Hoses and cables run down the back of a mast's inner stage in two bundles and must be held there, then led on up its front. Design the cross member that the clamps sit on; 300 a year.

Datum: the plane of the two rails' rear faces, and the centre line between them. The rails are 209 to 254 mm from the centre. The bundles lie at ±130.3 mm. Each has a plastic clamp in front of the member and another behind it, 70 mm wide and 19 high, joined by two M6 through-bolts 56 mm apart. Clamp, plate and bolt head stand 38 mm off the member's rear.

The clamps' centre is 540 mm above the ground with the mast down. As the stage rises, a plate of the next stage passes 60 mm behind the datum plane. The lines pull with 200 N a bundle at most.

Room, more than load, settles this piece. Of the 60 mm behind the rails, the clamps take 38, which leaves 22 for the member and its clearance. Plate of 19.05 mm fits with 3 mm to spare; the next thickness, 25.4 mm, would collide.

It is a plain bar of S355 plate, 490 mm long and 40 high, laid against the rails' rear faces and welded. It laps each rail by 36 mm, and its ends stop 9 mm short of the rails' outer sides.

The 40 mm height gives the 19 mm clamps a full seat with about 10 mm over and under. Four 6.6 mm holes at mid-height, 102.3 and 158.3 mm from the centre, let one pair of bolts grip the front and rear clamps of a bundle together, so nothing is tapped.

Two hundred newtons hardly stress such a bar.

The part in CadQuery (millimetres):

```python
"""Hose tie.

x = 0 is the centre line between the rails. Their rear faces lie at y = 1235, and +Y points to the front.
z = 0 is the bar's lower edge, 520 above the ground with the mast down.
"""

import cadquery as cq

T13 = 12.7
T19 = 19.05
CLEAR = {3: 3.4, 4: 4.5, 5: 5.5, 6: 6.6, 8: 9, 10: 11, 12: 13.5, 16: 17.5}  # ISO 273 medium holes
SIDES = (1, -1)
RAIL_D = 130
STAGGER = 15
MAST_Y = 1270
RAIL_Y = [MAST_Y + k * STAGGER for k in range(3)]
RAIL_BACK = [y - RAIL_D / 2 for y in RAIL_Y]
SHEAVE_W = 32
HOSE_SHEAVE_W = 52
END_PLAY = 0.5
CHAIN_X = 186
HOSE_X = CHAIN_X - (SHEAVE_W + HOSE_SHEAVE_W) / 2 - T13 - 2 * END_PLAY
CLAMP_SCREW = 28

CLAMP_SCREW_X = [s * HOSE_X + t * CLAMP_SCREW for s in SIDES for t in SIDES]
INNER_HALF, INNER_TIE_Y = 245, RAIL_BACK[2] - T19
HOSE_TIE_H = 40
holes = [(x, HOSE_TIE_H / 2) for x in CLAMP_SCREW_X]

result = (
    cq.Workplane("XZ", origin=(0, INNER_TIE_Y, 0))
    .rect(2 * INNER_HALF, HOSE_TIE_H, centered=(True, False))
    .pushPoints(holes)
    .circle(CLEAR[6] / 2)
    .extrude(-T19)  # toward +Y
)
```
